One of two side walls of a mobile robot's chassis. Datum: the floor under the robot's centre, y along it, z up. The wall's outer face is at x = 147 mm.

- It carries 1.25 kN, set down on its top at z = 460, y = ±175, and passes it to two axles.
- The axles' flat tops meet it at z = 280. Their M8 threads are at x = 128, y = ±420 ± 38, and are reached from above.
- Wheel drives and steering rods pass through the wall below z = 280 and sweep from 260 to 515 either side of centre.
- End plates close the box at y = ±562. A floor tray, top at z = 155 and flange down to 130, and a shelf with its top at z = 348 join the two walls.
- A battery 360 long and 160 high slides out sideways off the tray. Hands must also reach the units on the shelf.
- A 2 mm door closes that way from outside, with M5 screws at y = ±203, z = 175, 290 and 405.
- A 2 mm lid lies on the wall's top, with M5 screws at y = ±540. Through it, M6 screws hold two deck bearers at y = ±175 and two deck pillars at y = ±420. All these are at x = 128.
- 24 a year, indoors.

The wall has to join twelve neighbours and still be mostly opening. One 3 mm steel sheet, laser-cut and folded, does that without welding and needs no tooling at 24 a year.

Each arch runs from y = 245 to 525, which leaves 10 mm beyond the swinging drive. Its top edge folds inward as a 35 mm flange that lies on the axle. The upper edge has a 35 mm flange too, with 14 mm holes over the axle bolts, so that an M8 head 13 mm across and its driver pass. The ends fold in by 28 mm to take the end plates.

The door opening is 384 × 266 mm. That gives the battery 12 mm at each end and reaches 72 mm above the shelf.

The strip left under the door is in tension. The bending moment is 625 N × 0.245 m = 153 N m. Over about 0.3 m of height it pulls the strip with 0.5 kN. On 24 × 3 mm, less a 5.5 mm screw hole, that is 9 MPa.

The weak places are the two posts between the door and the arches, 53 mm wide. The strip pulls at their feet, 0.14 m below the arch's top, and bends them with 0.5 kN × 0.14 m = 70 N m. On 3 × 53² / 6 = 1400 mm³ that is 50 MPa. Soft sheet steel yields at 140 MPa or more, so they hold.

The model, in CadQuery:

```python
"""Chassis side, drawn as the wall at x = -147; a half turn about z makes it the one at x = 147."""

import math
import cadquery as cq

SIGNS = (-1, 1)
CLEAR = {5: 5.5, 8: 9}  # clearance holes, by thread
CLINCH = {5: 6.4, 6: 8.7}  # holes for self-clinching nuts, by thread

TYRE_D = 420
AXLE_Z = TYRE_D / 2
AXLE_Y = 420
AXLE_T = 8
AXLE_GAP = 124
AXLE_TOP = AXLE_GAP / 2 + AXLE_T
CHASSIS_X, CHASSIS_Y, CHASSIS_LOW, CHASSIS_TOP, CHASSIS_T = 147, 565, 130, 460, 3
CHASSIS_FLANGE, END_FLANGE, RAIL_X = 35, 28, 128
ARCH_OUT, ARCH_IN, ARCH_Z = 525, 245, AXLE_Z + AXLE_TOP
AXLE_BOLT_Y, SIDE_SLOT = 38, (365, 415, 24, 56)  # slot: y, z, width, height
SHELF_Y = 235
SHELF_Z = 345
TRAY_FLANGE = 25
FLOOR_TOP = CHASSIS_LOW + TRAY_FLANGE
DOOR_Y = 192
DOOR_LOW = FLOOR_TOP - 1
DOOR_TOP = 420
BEARER_Y = 175

# screws through the wall: y, z
DOOR_SCREWS = [(j * (DOOR_Y + 11), z) for j in SIGNS for z in (175, 290, 405)]
FLOOR_SCREWS = [(y, CHASSIS_LOW + 9) for y in (-180, 0, 180)]
SHELF_SCREWS = [(j * (SHELF_Y - 10), SHELF_Z - 12) for j in SIGNS]
# screws through the end flanges: x, z
END_SCREWS = [(-131, z) for z in (215, 285, 305, 442)]
# screws through the top and arch flanges: x, y
AXLE_BOLTS = [(-RAIL_X, i * AXLE_Y + j * AXLE_BOLT_Y) for i in SIGNS for j in SIGNS]
LID_SCREWS = [(-RAIL_X, j * 540) for j in SIGNS]
PILLAR_BOLTS = [(-RAIL_X, j * AXLE_Y) for j in SIGNS]
BEARER_SCREWS = [(-RAIL_X, j * BEARER_Y) for j in SIGNS]

CORNER_GAP = 0.5
BEND = 2 * CHASSIS_T  # outside radius of the folds; the inside radius is the thickness


def flange(start, outward, length, run):
    """A bend and its flange, from the outside of the wall at the start of the bend; length is the outside length."""
    out = cq.Vector(*outward)
    plane = cq.Plane(origin=start, xDir=out, normal=out.cross(cq.Vector(1, 0, 0)))
    s, r = math.sqrt(0.5), BEND - CHASSIS_T
    return (
        cq.Workplane(plane)
        .moveTo(0, 0)
        .threePointArc((BEND * s, BEND - BEND * s), (BEND, BEND))
        .lineTo(BEND, length)
        .lineTo(BEND - r, length)
        .lineTo(r, BEND)
        .threePointArc((r * s, BEND - r * s), (0, CHASSIS_T))
        .close()
        .extrude(run)
    )


def drill(plane, places, d):
    """Holes one sheet deep, along the plane's normal."""
    return cq.Workplane(plane).pushPoints(places).circle(d / 2).extrude(CHASSIS_T)


end = CHASSIS_Y - CHASSIS_T
flat_end, flat_top, flat_arch = end - BEND, CHASSIS_TOP - BEND, ARCH_Z + BEND
right = [
    (ARCH_IN, CHASSIS_LOW),
    (ARCH_IN, flat_arch),
    (ARCH_OUT, flat_arch),
    (ARCH_OUT, CHASSIS_LOW),
    (flat_end, CHASSIS_LOW),
    (flat_end, flat_top),
]
wall = cq.Plane.named("YZ", origin=(-CHASSIS_X, 0, 0))
top = cq.Plane.named("XY", origin=(0, 0, CHASSIS_TOP - CHASSIS_T))
arch_top = cq.Plane.named("XY", origin=(0, 0, ARCH_Z))
end_face = cq.Plane.named("XZ", origin=(0, end, 0))

# the sheet and its flanges
top_flange = flange(
    (-CHASSIS_X, CORNER_GAP - flat_end, flat_top), (0, 0, 1), CHASSIS_FLANGE, 2 * (flat_end - CORNER_GAP)
)
arch_flange = flange(
    (-CHASSIS_X, ARCH_OUT - 4, flat_arch), (0, 0, -1), CHASSIS_FLANGE, ARCH_OUT - ARCH_IN - 8
)
end_flange = flange(
    (-CHASSIS_X, flat_end, flat_top - CORNER_GAP), (0, 1, 0), END_FLANGE, flat_top - CORNER_GAP - CHASSIS_LOW
)
side = (
    cq.Workplane(wall)
    .polyline(right + [(-y, z) for y, z in right[::-1]])
    .close()
    .extrude(CHASSIS_T)
    .union(top_flange)
    .union(arch_flange)
    .union(arch_flange.mirror("XZ"))
    .union(end_flange)
    .union(end_flange.mirror("XZ"))
)

# slots and door opening
slot = (
    cq.Workplane(wall)
    .center(*SIDE_SLOT[:2])
    .rect(*SIDE_SLOT[2:])
    .extrude(CHASSIS_T)
    .edges("|X")
    .fillet(5)
)
door = (
    cq.Workplane(wall)
    .center(0, (DOOR_LOW + DOOR_TOP) / 2)
    .rect(2 * DOOR_Y, DOOR_TOP - DOOR_LOW)
    .extrude(CHASSIS_T)
    .edges("|X")
    .fillet(8)
)
side = side.cut(slot).cut(slot.mirror("XZ")).cut(door)

# screw holes
end_holes = drill(end_face, END_SCREWS, CLINCH[5])
side = (
    side.cut(drill(wall, FLOOR_SCREWS + SHELF_SCREWS, CLEAR[5]))
    .cut(end_holes)
    .cut(end_holes.mirror("XZ"))
    .cut(drill(wall, DOOR_SCREWS, CLINCH[5]))
    .cut(drill(arch_top, AXLE_BOLTS, CLEAR[8]))
    .cut(drill(top, AXLE_BOLTS, 14))  # lets the axle's bolts and their driver through
    .cut(drill(top, LID_SCREWS, CLINCH[5]))
    .cut(drill(top, PILLAR_BOLTS + BEARER_SCREWS, CLINCH[6]))
)

result = side
```
